Bed of a 200 mm ball-screw slide for laboratories. Datum: motor end, centreline, underside; mm.
- Screw axis: height 35. Its bearing blocks, 60 wide, stand at height 13: x 16–41 (M5 at x 22 and 35, y ±23; 4 mm dowels at x 28.5, y ±14) and x 365–385 (M5 at x 375, y ±23; dowels y ±14).
- Two 15 mm rails: x 38–365, y ±42.5, height 14, M4 every 60 from x 81.5. Block wipers pass at height 17.5.
- The nut passes at height 15, 27 wide.
- Motor housing: height 13, M5 from below at x 9, y ±22.
- Underneath: M6 on a 25 grid, or a carriage with M6 at 100 × 50 and two 6 mm dowels at x 197, y ±35.
- Side y 60: sensor posts, M3 at x 87, 101, 305, 319, height 7.5; lead clips, M3 at x 136, 270, height 11.
- Loads: 1,470 N along the screw, 25 N m of twist.
- 200 a year.

The bed must hold rails and screw parallel and return to its place after removal. I mill it from 6061-T6 plate, to 385 × 120 × 15 without the rail shoulders, and anodise it; two hundred a year don't justify a casting pattern.

Each rail is clamped against a shoulder 3 high on its inner side. The shoulder tops reach 17, which leaves 0.5 under the wipers. The rail grooves are 17 wide, so the rail has room to be pushed across. A trough 30 wide and 2 deep clears the nut by 2. The bearing-block seats are 0.6 wider than the blocks, because the dowels locate them, not the walls.

Fourteen counterbored M6 holes on a 50 pitch suit both the optical table and a carriage. Underneath, one slip hole locates the 6 mm dowels and one slot takes up the error of their pitch. Side threads are blind M3.

The part in build123d (millimetres):

```python
"""Long base."""

from collections import namedtuple
from functools import cache
from build123d import *

LONG_TRAVEL = 200
BASE_EXTRA = 185  # a base is this much longer than its travel
SLIDE_W, BASE_T, BASE_CORNER = 120, 15, 4
EDGE = 0.5  # edge chamfers and lead-ins
SEAT_H, SEAT_PLAY, SEAT_R = 13, 0.6, 4.5  # seats of the two bearing blocks, which stand on dowels
TROUGH_W, TROUGH_END = 30, 38  # clears the nut
MOUNT_FIRST, MOUNT_PITCH, MOUNT_SEAT = 47, 50, 8  # M6 on the 25 mm grid of an optical table
DOWEL, STACK_DOWEL, DOWEL_PLAY, DOWEL_LEAD = (4, 12), (6, 14), 0.02, 0.3
DOWEL_SLOT_RUN, DOWEL_SLOT_OVER = 1, 0.02  # the second slip hole of a pair is milled so much longer and wider, and takes up the error of their pitch
STACK_DOWELS = 70
SUPPORT_DOWELS = 28
BASE_DATUM = MOUNT_FIRST + 3 * MOUNT_PITCH  # where a base takes its dowels
RAIL_W, RAIL_H, RAIL_PITCH, RAIL_SINK = 15, 15, 60, 5.3
RAIL_Y, RAIL_SEAT_H, RAIL_START, RAIL_END, RAIL_GROOVE_W = 42.5, 14, 38, 20, 17
DATUM_H, DATUM_W = 3, 4  # reference shoulders of the rails
CARRIAGE_HOME = 103  # its middle, at the motor end of the travel
SUPPORT_W = 60
SUPPORT_HOLES = 46
FIXED_START, FIXED_L, FIXED_HOLE_PITCH, END_L = 16, 25, 13, 20
HOUSING_SCREWS = [(9, -22), (9, 22)]  # from the underside, while the slide is still on its own
PCLIP_SCREW_H = 11
PCLIP_FROM_POST = 42
POST_HOLES = 14
FLAG_L = 18
PITCH = {2: 0.4, 2.5: 0.45, 3: 0.5, 4: 0.7, 5: 0.8, 6: 1}
CLEARANCE = {2.5: 2.9, 3: 3.4, 4: 4.5, 5: 5.5, 6: 6.6}
SEAT_D = {3: 6, 4: 7.5, 5: 9.5, 6: 11}
SINK = {3: 3.5, 4: 5, 5: 5.5, 6: 6.5}
REAM_STOCK, REAM_ROOM = 0.2, 1  # a reamed hole is drilled so much smaller and deeper
Y = Vector(0, 1, 0)
Z = Vector(0, 0, 1)
SIDES = (-1, 1)
FROM_LEFT = (Align.MIN, Align.CENTER)
Holes = namedtuple("Holes", "note at way d depth through tap thread seat_d seat sink ream slotted", defaults=(False, 0, 0, 0, 0, 0, False, False))


def tapped(note, size, at, way, thread, through=False):
    """Tapped holes; a blind one is drilled two pitches deeper."""
    return Holes(note, at, way, round(size - PITCH[size], 2), thread + (0 if through else 2 * PITCH[size]), through, size, thread)


def bolt_holes(note, size, at, way, depth, seat=None):
    """Clearance holes, counterbored for cap screws."""
    return Holes(note, at, way, CLEARANCE[size], depth, True, seat_d=SEAT_D[size], seat=SINK[size] if seat is None else seat)


def press_holes(note, dowel, at, way):
    """Reamed H7; the dowels are pressed to their floor."""
    d, length = dowel
    return Holes(note, at, way, d, length / 2, sink=d + 2 * DOWEL_LEAD, ream=True)


def slip_holes(note, dowel, at, way, through=0):
    """Reamed to slip over the dowels: the first hole locates, and the second, a slot, clocks."""
    d, length = dowel
    return Holes(note, at, way, d + DOWEL_PLAY, through or length / 2 + EDGE, bool(through), sink=d + 2 * DOWEL_LEAD, ream=True, slotted=True)


def dowel_slot(holes, lead=0):
    """The second of two slip holes, drawn out along the line that joins them."""
    first, second = map(Vector, holes.at)
    with BuildSketch(Plane(second, x_dir=second - first, z_dir=holes.way), mode=Mode.PRIVATE) as slot:
        SlotCenterToCenter(DOWEL_SLOT_RUN, holes.d + DOWEL_SLOT_OVER + 2 * lead)
    return slot.sketch


def drill(*patterns):
    """Cuts hole patterns from the part that is being built."""
    for h in patterns:
        steps = [(d / 2, -deep) for d, deep in ((h.seat_d, h.seat), (h.tap, h.thread), (h.d, h.depth * (h.depth > h.thread))) if deep]
        if h.ream and not h.through:
            steps.append(((h.d - REAM_STOCK) / 2, -h.depth - REAM_ROOM))
        outline, z = [(0, 0)], 0
        for r, floor in steps:
            outline, z = outline + [(r, z), (r, floor)], floor
        if h.sink:
            outline[1:2] = [(h.sink / 2, 0), (h.d / 2, (h.d - h.sink) / 2)]
        tool = Solid.revolve(Face(Wire.make_polygon([(r, 0, at) for r, at in outline + [(0, z)]])), 360, Axis.Z)
        with Locations(*[Plane(p, z_dir=-h.way) for p in h.at]):
            add(tool, mode=Mode.SUBTRACT)
        if h.slotted:
            extrude(dowel_slot(h), h.depth, mode=Mode.SUBTRACT)
            extrude(dowel_slot(h, DOWEL_LEAD), DOWEL_LEAD, taper=45, mode=Mode.SUBTRACT)


def rims(part, axis=Axis.Z, ends=(0, -1)):
    """The outer edges of a part's end faces."""
    levels = part.faces().filter_by(axis).group_by(axis)
    return [e for k in ends for f in levels[k] for e in f.outer_wire().edges()]


def grid(xs, ys, z):
    return [(x, y, z) for k, y in enumerate(ys) for x in (list(xs)[::-1] if k % 2 else xs)]


def pair(apart, middle=0):
    return [middle - apart / 2, middle + apart / 2]


def mount_places(travel):
    return list(range(MOUNT_FIRST, travel + BASE_EXTRA - END_L, MOUNT_PITCH))


def rail_length(travel):
    return travel + BASE_EXTRA - RAIL_START - RAIL_END


def rail_holes(travel):
    count = (rail_length(travel) - 2 * RAIL_W) // RAIL_PITCH + 1
    along = [rail_length(travel) / 2 + (k - (count - 1) / 2) * RAIL_PITCH for k in range(count)]
    return bolt_holes("rail screws", 4, grid(along, [0], RAIL_H), -Z, RAIL_H, RAIL_SINK)


def sensor_places(travel):
    return CARRIAGE_HOME - FLAG_L / 2, CARRIAGE_HOME + travel + FLAG_L / 2


def clip_places(travel):
    near, far = sensor_places(travel)
    return near + PCLIP_FROM_POST, far - PCLIP_FROM_POST


def base_outline(travel):
    with BuildSketch(mode=Mode.PRIVATE) as plan:
        Rectangle(travel + BASE_EXTRA, SLIDE_W, align=FROM_LEFT)
        chamfer(plan.vertices(), BASE_CORNER)
    return plan.sketch


def base_seats(travel):
    """Seats of the two bearing blocks, open at the ends, and the trough under the nut."""
    length = travel + BASE_EXTRA
    with BuildSketch(mode=Mode.PRIVATE) as plan:
        RectangleRounded(2 * (FIXED_START + FIXED_L + SEAT_R), SUPPORT_W + SEAT_PLAY, SEAT_R)
        RectangleRounded(length - TROUGH_END + SEAT_R, TROUGH_W, SEAT_R, align=FROM_LEFT)
        with Locations((length, 0)):
            RectangleRounded(2 * (END_L + SEAT_R), SUPPORT_W + SEAT_PLAY, SEAT_R)
    return plan.sketch


def base_grooves(travel):
    with BuildSketch(mode=Mode.PRIVATE) as plan:
        with Locations(*[(RAIL_START + rail_length(travel) / 2, s * (RAIL_Y + (RAIL_GROOVE_W - RAIL_W) / 2)) for s in SIDES]):
            RectangleRounded(rail_length(travel) + 2 * SEAT_R, RAIL_GROOVE_W, SEAT_R)
    return plan.sketch


def base_shoulders(travel):
    """Each rail is clamped against its shoulder while its screws are tightened."""
    with BuildSketch(mode=Mode.PRIVATE) as plan:
        with Locations(*[(RAIL_START, s * (RAIL_Y - (RAIL_W + DATUM_W) / 2)) for s in SIDES]):
            Rectangle(rail_length(travel), DATUM_W, align=FROM_LEFT)
    return plan.sketch


def base_holes(travel):
    fixed, end = FIXED_START + FIXED_L / 2, travel + BASE_EXTRA - END_L / 2
    supports = pair(FIXED_HOLE_PITCH, fixed) + [end]
    posts = [x for middle in sensor_places(travel) for x in pair(POST_HOLES, middle)]
    return dict(
        mount=bolt_holes("mounting", 6, grid(mount_places(travel), pair(MOUNT_PITCH), BASE_T), -Z, BASE_T, MOUNT_SEAT),
        rails=tapped("rails", 4, grid([RAIL_START + p[0] for p in rail_holes(travel).at], pair(2 * RAIL_Y), RAIL_SEAT_H), -Z, RAIL_SEAT_H, True),
        supports=tapped("bearing blocks", 5, grid(supports, pair(SUPPORT_HOLES), SEAT_H), -Z, SEAT_H, True),
        dowels=press_holes("dowels of the bearing blocks", DOWEL, grid([fixed, end], pair(SUPPORT_DOWELS), SEAT_H), -Z),
        datum=slip_holes("dowels of the axis below", STACK_DOWEL, grid([BASE_DATUM], pair(STACK_DOWELS), 0), Z),
        housing=bolt_holes("motor housing", 5, [(x, y, 0) for x, y in HOUSING_SCREWS], Z, SEAT_H),
        posts=tapped("sensor posts", 3, grid(posts, [SLIDE_W / 2], BASE_T / 2), -Y, 9),
        clips=tapped("lead clips", 3, grid(clip_places(travel), [SLIDE_W / 2], PCLIP_SCREW_H), -Y, 7.5),
    )


def base(travel):
    with BuildPart() as plate:
        extrude(base_outline(travel), BASE_T)
        chamfer(rims(plate), EDGE)
        extrude(Plane.XY.offset(RAIL_SEAT_H) * base_shoulders(travel), DATUM_H)
        extrude(Plane.XY.offset(SEAT_H) * base_seats(travel), BASE_T, mode=Mode.SUBTRACT)
        extrude(Plane.XY.offset(RAIL_SEAT_H) * base_grooves(travel), BASE_T, mode=Mode.SUBTRACT)
        drill(*base_holes(travel).values())
    return plate.part


@cache
def make_long_base():
    return base(LONG_TRAVEL)


result = make_long_base()
```
